The fermenter's mixer drive is a box that users lift off by hand before sterilising. This part joins the box to the vessel's head and guides the drive rod. Heights are from the head's top face.

- **Head:** a recess 30 mm wide and 3 mm deep, and an M50 x 2 external thread.
- **Union nut on that thread:** 39.5 mm opening; it clamps at 3 mm. It should stay with the drive.
- **Box floor:** underside at 55 mm, with an 18 mm centre hole and four 4.5 mm holes on a 24 x 13 mm rectangle.
- **Drive rod:** 12 mm in diameter, 6 mm stroke, up to 20 Hz. It runs in two bronze bushes, 16 mm outside and 12 mm long.

A crank with 3 mm throw and a 34 mm link pushes the rod with up to 43 N. The link's pin is at 73 mm.

Outside surfaces are wiped with ethanol. 200 a year.

Alignment is the main demand: the rod must run true to the head each time the drive goes back on. One turned piece gives this, with the 16 mm bore for the bushes and a 29.9 mm spigot for the head's recess on the same axis. Aluminium keeps it light to lift, and anodising protects it from wiping.

The slanting link pushes sideways with about 43 × 3 / 34 = 3.8 N at 73 mm. With a bush at each end of the neck, 43 mm between centres, the upper one carries 3.8 × 67 / 43 = 6 N.

The flange is 3 mm thick and 47 mm wide, just small enough to pass inside the union nut's thread. The tube above is 39 mm, so the nut slides on it and stays captive between flange and box.

Four M4 threads, 10 mm deep, take the box. They lie near the middle of the tube's wall, with over 3.5 mm of metal on either side.

CAD program (OpenSCAD, mm):

```openscad
// Drive neck.

$fn = 96;

RIM_Z = 432;
HEAD_Z = RIM_Z + 2;
HEAD_H = 49;
DRIVE_Z = 538;
NECK_HOLES = [24, 13];
PITCH = 0.7;  // M4 metric coarse thread
NECK_H = DRIVE_Z - HEAD_Z - HEAD_H;
eps = 0.5;

// A hole that enters against the z axis.
module hole(d, depth) {
    translate([0, 0, -depth])
        cylinder(d = d, h = depth + eps);
}

module blind_thread(d, depth) {
    hole(d, depth);
    hole(d - PITCH, depth + 3 * PITCH);
}

module corners(size) {
    for (i = [-1, 1], j = [-1, 1])
        translate([i * size[0] / 2, j * size[1] / 2, 0])
            children();
}

module neck() {
    difference() {
        rotate_extrude()
            polygon([
                [8, -2.5], [14.4, -2.5], [14.95, -2], [14.95, 0],
                [23.5, 0], [23.5, 3], [19.5, 3], [19.5, NECK_H], [8, NECK_H]
            ]);
        translate([0, 0, NECK_H])
            corners(NECK_HOLES)
                blind_thread(4, 10);
    }
}

neck();
```
